- An insulating layer under the steel lid of a power supply, above a heat sink at 340 V.
- Heights are from the module's underside, x from its plug end, y from its latch side.
- Lid underside: z 38.2; a flat label recess comes down to z 37.7 over x 69.5–164.5, y 5.6–69.2.
- Foam tape on the lid, x 35–39, also ends at z 37.7.
- Between them the lid has finger windows at x 44–57, and two hollow fixings at x 62, open through the lid, that hang to z 37.8.
- Heat sink top: z 35.6, x 66–132; it may move 0.3 in a shock.
- Beside it a choke on the mains side comes up to z 36.0, x 62.3–77.3.
- Fan up to x 28.8; the lid is cut away above it up to x 30.2.
- Module 73.5 wide; wall lips 2.6 wide on both sides.
- Flame class V-0. One per unit, 200,000 a year.

Steel and live aluminium are only 2.1 apart here, and steel and the choke only 1.7, so the film must have no hole anywhere. It is held by sticking alone: to the flat of the recess and to the tape, which are at the same height. The sheet therefore stays flat and passes 0.1 below the two fixings.

Polycarbonate V0, 0.4 thick, is stiff enough to span the 30 mm between tape and recess, and leaves 1.7 above the sink and 1.3 above the choke.

The sheet is 135.3 x 66.3. It starts 2.4 behind the fan, closes the finger windows from below, and ends 2 past the recess. It stays 1 mm inside the wall lips so that the lid can seat. Corners are rounded to 2 mm so that they do not lift. A steel-rule die cuts it in one stroke.

CAD program (OpenSCAD, mm):

```openscad
// Cover liner. Unbroken film, stuck under the label recess and to the tape; it shuts the bores of the lid's two fixings and the finger windows.
//
// x and y are the module's; z = 0 is the film's upper face, 37.7 above the module's underside.

$fn = 96;

W = 73.5;
LIP = 2.6;
LABEL_X = [69.5, 164.5];
FAN_SEAT = 30.2;
FILM = 0.4;

// Rectangle between two pairs of coordinates.
module span(us, vs) {
    translate([us[0], vs[0]])
        square([us[1] - us[0], vs[1] - vs[0]]);
}

module liner() {
    translate([0, 0, -FILM])
        linear_extrude(FILM)
            offset(r = 2)
                offset(delta = -2)
                    span([FAN_SEAT + 1, LABEL_X[1] + 2], [LIP + 1, W - LIP - 1]);
}

liner();
```
